- Floor of a bench cabinet, 680 mm wide and 644 mm deep; it also carries the rear connections.
- Datum: middle of the front edge, underside; x right, y back, z up, in mm.
- Feet: M8 screws at x ±298, y 28 and 614, passing into side panels that stand on the floor. The panels' corner returns take 34 mm at each end of the front and rear edges.
- Front frame, carried mainly by the side panels: 4.2 mm tapping screws at x ±160, z 16.
- From below, 4.2 mm tapping screws: chassis at x 0 and ±160, y 569.5; air duct at x ±58, y 258 and 498.
- Rear face, z 42, with 3.5 mm tapping screws: mains inlet 47 x 27 at x -230, screws ±20 upright; network socket 21 x 17 at x 70, screws ±17 sideways; alarm socket 15.5 round at x 140, screws ±14 sideways; M10 gas valve at x 220.
- M4 self-clinching earth stud at x -170, y 614; the frame and side panels are earthed through the floor where they are screwed on.
- The rear cover starts at z 86.
- The chassis brings 300 N.
- Spilled water, ethanol. 1,500 a year.

One sheet can be floor, front sill and connection strip, so I fold it from 2 mm galvanised steel, laser cut, bent and powder coated. Zinc protects under the paint where water and ethanol are spilled. Round the earth stud, the frame's screw holes and the foot holes the sheet is masked from the paint, which would otherwise insulate the parts that are earthed there.

The front flange is 28 mm high and takes the frame's screws in 3.2 mm pilot holes. The rear flange is 90 mm high, which holds every socket and laps the cover by 4 mm. Both are 610 mm long, 1 mm clear of the panels' returns at each end.

The rear flange is also the beam between the feet. With all 300 N at mid-span, the moment is 300 x 596 / 4 = 44,700 N mm. Through the mains window, 28 mm high, and its two 2.7 mm screw holes, about 2,400 mm³ of section modulus is left, so the stress is about 19 MPa.

Foot holes are 9 mm for the M8 screws; the chassis and duct screws pass through 4.5 mm holes.

The model, in build123d:

```python
"""Base. The origin lies 2 mm ahead of the floor's front edge and 20 mm below its underside: y here is the brief's y + 2, and z the brief's z + 20."""

from build123d import *

WIDTH = 680
FLOOR = 20
BACK = 646
SHEET = 1
STOUT = 1.5
FRAME_T = 2
RETURN, STRIP_H, STRIP_Z = 34, 90, 62  # panel flanges and rear connection strip
FOOT_X = 298
FOOT_Y = (30, 616)
PILOT = 3.2
SMALL_PILOT = 2.7
ROOM_DEEP = 505
ROOM_BACK = FRAME_T + ROOM_DEEP
AIR_GAP = 20
SPACER_L = 30
JACKET_BACK = ROOM_BACK + AIR_GAP + 2 * SHEET
CHASSIS_Y = JACKET_BACK + SPACER_L + STOUT
DUCT_W = 100
DUCT_FOOT = 16
BASE_EARTH = (-170, 616)
INLET_X, NETWORK_X, ALARM_X, VALVE_X = -230, 70, 140, 220
CUT = Mode.SUBTRACT


def front(x, y, z, turn=0):
    """A place whose z points at the user."""
    return Pos(x, y, z) * Rot(90, 0, 0) * Rot(0, 0, turn)


def rear(x, y, z, turn=0):
    """A place whose z points to the back."""
    return Pos(x, y, z) * Rot(-90, 0, 0) * Rot(0, 0, turn)


def drill(places, d, depth=10):
    with Locations(*places):
        Cylinder(d / 2, depth, mode=CUT)


def block(x, y, z, mode=Mode.ADD):
    with Locations((sum(x) / 2, sum(y) / 2, sum(z) / 2)):
        Box(*(abs(b - a) for a, b in (x, y, z)), mode=mode)


def folded(path, t, width):
    """Sheet folded along a mid-plane path in XZ, with an inside radius of one thickness."""
    with BuildPart() as part:
        with BuildSketch(Plane.XZ):
            with BuildLine():
                FilletPolyline(*path, radius=1.5 * t)
            trace(line_width=t)
        extrude(amount=width / 2, both=True)
    return part.part


def tray(length, width, t, east=None, north=None, west=None, south=None):
    """A panel on z = 0. A flange is (height, span) or (height, span, return); a negative height folds down."""
    flanges = (east, north, west, south)
    reach = [size / 2 - 2 * t * bool(flange) for size, flange in zip((length, width) * 2, flanges)]
    with BuildPart() as part:
        block((-reach[2], reach[0]), (-reach[3], reach[1]), (0, t))
        for i, flange in enumerate(flanges):
            if flange:
                height, span, *lip = flange
                wall = reach[i] + 1.5 * t
                end = [(wall, height - t / 2), (wall + t / 2 - lip[0], height - t / 2)] if lip else [(wall, height + t * (height < 0))]
                add(Rot(0, 0, 90 * i) * folded([(reach[i] - t, t / 2), (wall, t / 2), *end], t, span))
    return part.part


def outline(length, width, r, at=(0, 0)):
    with BuildSketch() as sketch:
        with Locations(at):
            RectangleRounded(length, width, r)
    return sketch.sketch


FEET = [(x, y) for x in (-FOOT_X, FOOT_X) for y in FOOT_Y]
SILL_SCREWS = [front(x, 0, FLOOR + 16) for x in (-160, 160)]
CHASSIS_SCREWS = [Pos(x, CHASSIS_Y + 11, FLOOR) * Rot(180, 0, 0) for x in (-160, 0, 160)]
DUCT_SCREWS = [Pos(way * (DUCT_W + DUCT_FOOT) / 2, y, FLOOR) * Rot(180, 0, 0) for way in (-1, 1) for y in (260, 500)]
SOCKET_SCREWS = [rear(x + i * dx, BACK + FRAME_T, STRIP_Z + i * dz) for x, dx, dz in ((INLET_X, 0, 20), (NETWORK_X, 17, 0), (ALARM_X, 14, 0)) for i in (-1, 1)]

span = WIDTH - 2 * RETURN - 2
with BuildPart() as part:
    add(Pos(0, (FRAME_T + BACK) / 2, FLOOR) * tray(WIDTH, BACK - FRAME_T, FRAME_T, north=(STRIP_H, span), south=(28, span)))
    drill([Pos(x, y, FLOOR) for x, y in FEET], 9)
    drill(SILL_SCREWS, PILOT)
    drill(CHASSIS_SCREWS + DUCT_SCREWS, 4.5)
    drill([Pos(*BASE_EARTH, FLOOR)], 4)
    drill(SOCKET_SCREWS, SMALL_PILOT)
    drill([rear(ALARM_X, BACK, STRIP_Z)], 16)
    drill([rear(VALVE_X, BACK, STRIP_Z)], 10.5)
    for x, size in ((INLET_X, (48, 28)), (NETWORK_X, (22, 18))):
        extrude(rear(x, BACK, STRIP_Z) * outline(*size, 1), 5, both=True, mode=CUT)

result = part.part
```
